The first reduction of our servo needs a thin wheel that runs at 3,400 rpm in grease. All heights are from its lower face.

The motor's pinion has 10 teeth, module 0.3, shift +0.35, from -0.7 to 1.4, at a centre distance of 9.0. We want 5:1. The wheel passes on 0.029 N m at stall, through a steel pinion pressed into it from above, whose toothed stubs are 3.69 across and 1.0 long.

The space is tight. The deck lies at -0.4. Another wheel passes above at 1.4, and the two can float 0.15 toward each other and must still clear by 0.25. On the side away from the motor a fixed flat stands 8.4 from the axis, and the wheel has to move 0.6 that way while it is put in.

Half a million a year are needed.

Fifty teeth give 5:1. At a shift of -0.3 the wheel is 15.4 across, a radius of 7.7. Moved 0.6 aside for assembly it reaches 8.3, just short of the flat at 8.4.

The height above allows 1.4 less 0.15 of float and 0.25 of clearance, so the wheel is 1.0 thick. That is ample: 0.029 / 0.0075 = 3.9 N at the teeth. Even if one tooth takes it all at its tip, 0.68 above a root 0.55 thick, the stress is 6 x 3.9 x 0.68 / (1.0 x 0.55²) = 53 MPa.

A flat disc this thin is wasteful to part off from bar. At this volume I blank and pierce it from C260 strip, a brass that stamps cleanly, in one compound die stroke. Stamped edges are too rough for teeth and for a press fit, so the bore is reamed to 3.6 and the teeth are hobbed. The steel stubs bite 0.045 into the bore on each side.

CAD program (FreeCAD, mm):

```python
"""First wheel."""

import math
import FreeCAD as App
import Part
from FreeCAD import Vector


class Teeth:
    def __init__(self, count, module, shift, backlash):
        self.count = count
        self.module = module
        self.shift = shift
        self.backlash = backlash


PRESSURE_ANGLE = 20
WHEEL_1 = Teeth(50, 0.3, -0.3, 0.04)
WHEEL_1_WIDE, WHEEL_1_BORE = 1, 3.6


def tip_diameter(teeth):
    return teeth.module * (teeth.count + 2 + 2 * teeth.shift)


def tooth_outline(teeth):
    """Involute teeth, the first centred on +X."""
    pressure = math.radians(PRESSURE_ANGLE)
    pitch = teeth.module * teeth.count / 2
    base, tip = pitch * math.cos(pressure), tip_diameter(teeth) / 2
    root = tip - 2.25 * teeth.module
    thick = teeth.module * (math.pi / 2 + 2 * teeth.shift * math.tan(pressure)) - teeth.backlash
    start = max(base, root)

    def polar(r, angle):
        return Vector(r * math.cos(angle), r * math.sin(angle), 0)

    def flank(r, side, middle):
        roll = math.acos(min(base / r, 1))
        angle = middle + side * (
            thick / (2 * pitch) + math.tan(pressure) - pressure - math.tan(roll) + roll
        )
        return polar(r, angle)

    def spline(points):
        curve = Part.BSplineCurve()
        curve.interpolate(points)
        return curve.toShape()

    radii = [start + (tip - start) * k / 4 for k in range(5)]
    step = 2 * math.pi / teeth.count
    edges = []
    for middle in (k * step for k in range(teeth.count)):
        if root < base:
            edges.append(Part.LineSegment(flank(root, -1, middle), flank(base, -1, middle)).toShape())
        edges.append(spline([flank(r, -1, middle) for r in radii]))
        edges.append(
            Part.Arc(flank(tip, -1, middle), polar(tip, middle), flank(tip, 1, middle)).toShape()
        )
        edges.append(spline([flank(r, 1, middle) for r in reversed(radii)]))
        if root < base:
            edges.append(Part.LineSegment(flank(base, 1, middle), flank(root, 1, middle)).toShape())
        edges.append(
            Part.Arc(
                flank(root, 1, middle),
                polar(root, middle + step / 2),
                flank(root, -1, middle + step),
            ).toShape()
        )
    return Part.Face(Part.Wire(edges))


teeth = WHEEL_1
wide = WHEEL_1_WIDE
bore = WHEEL_1_BORE

wheel = tooth_outline(teeth).extrude(Vector(0, 0, wide))
wheel = wheel.cut(Part.makeCylinder(bore / 2, wide + 2, Vector(0, 0, -1)))

result = wheel
Part.show(result)
```
